Batteries and incoming cables at the back of a telecom cabinet must be kept off the rear wall's soft foam lining, by a guard of which 500 are needed a year. It stands on a rail 40 mm deep that runs along the wall between two corner posts 817 mm apart; measured up from that rail and forward from the wall, the lining begins at 150 mm and its face lies 35 mm out, and vent slots that must stay open begin at 160 mm. Two small cable brackets, 70 mm wide, sit on the guard's front at 75 mm height, 297 mm either side of the middle, above cable glands whose axes are 108.5 mm from the wall; the loads are knocks from battery blocks and the pull of tied cables, inside the cabinet and out of the rain.

One bend does the job: an angle of 1.5 mm galvanised sheet, 150 mm high and 36 mm deep, laser cut, folded, and coated after welding.

The 36 mm depth puts its front 1 mm ahead of the lining's face, so whatever is pushed back against the apron meets steel and not foam. The top leg reaches the wall and gives the lining's lower edge something to stand on. At 150 mm the apron ends 10 mm below the vent slots.

The front leg stands directly on the rail, 4 mm behind the rail's front face, so it needs no flange at its foot. Its ends reach both posts at 817 mm; welded there and along the rail, the sheet is held on three sides against knocks.

The front is plain and flat, which lets the two cable brackets be welded on wherever the glands need them. In front of it, 72.5 mm remain to the glands' axes.

The model, in build123d:

```python
"""Rear apron. Stands on the rear base rail and keeps batteries and cables off the lining; about its top edge at the wall."""

import math
from build123d import *

T = 1.5
WIDTH = 900
TUBE = 40
WALL_X = WIDTH / 2 - T  # inner face of the side walls
CLEAR_W = 2 * (WALL_X - TUBE)
APRON_H = 150
APRON_D = 36


def bent_line(points, radii):
    """A line through the points, each corner bent to its radius."""
    points = [Vector(p) for p in points]
    with BuildLine() as line:
        start = points[0]
        for a, b, c, r in zip(points, points[1:], points[2:], radii):
            into, out = (b - a).normalized(), (c - b).normalized()
            half = math.radians(into.get_angle(out)) / 2
            first, last = b - into * r * math.tan(half), b + out * r * math.tan(half)
            if (first - start).length > 1e-6:
                Line(start, first)
            ThreePointArc(first, b + (out - into).normalized() * r * (1 / math.cos(half) - 1), last)
            start = last
        Line(start, points[-1])
    return line.wire()


def folded(points, t, r=None):
    """Section of folded sheet: the points run along one face, with the metal on their left."""
    points = [Vector(p) for p in points]
    ways = [(b - a).normalized() for a, b in zip(points, points[1:])]
    lefts = [Vector(-w.Y, w.X) for w in ways]
    other = [p + (a + b) * (t / (1 + a.dot(b))) for p, a, b in zip(points, lefts[:1] + lefts, lefts + lefts[-1:])]
    outside = [a.cross(b).Z > 0 for a, b in zip(ways, ways[1:])]
    with BuildSketch() as section:
        with BuildLine():
            add(bent_line(points, [(r or t) + t * o for o in outside]))
            add(bent_line(other, [(r or t) + t * (not o) for o in outside]))
            Line(points[0], other[0])
            Line(points[-1], other[-1])
        make_face()
    return section.sketch


with BuildPart() as apron:
    extrude(Plane.YZ * folded([(0, 0), (-APRON_D, 0), (-APRON_D, -APRON_H)], T), CLEAR_W / 2, both=True)

result = apron.part
```
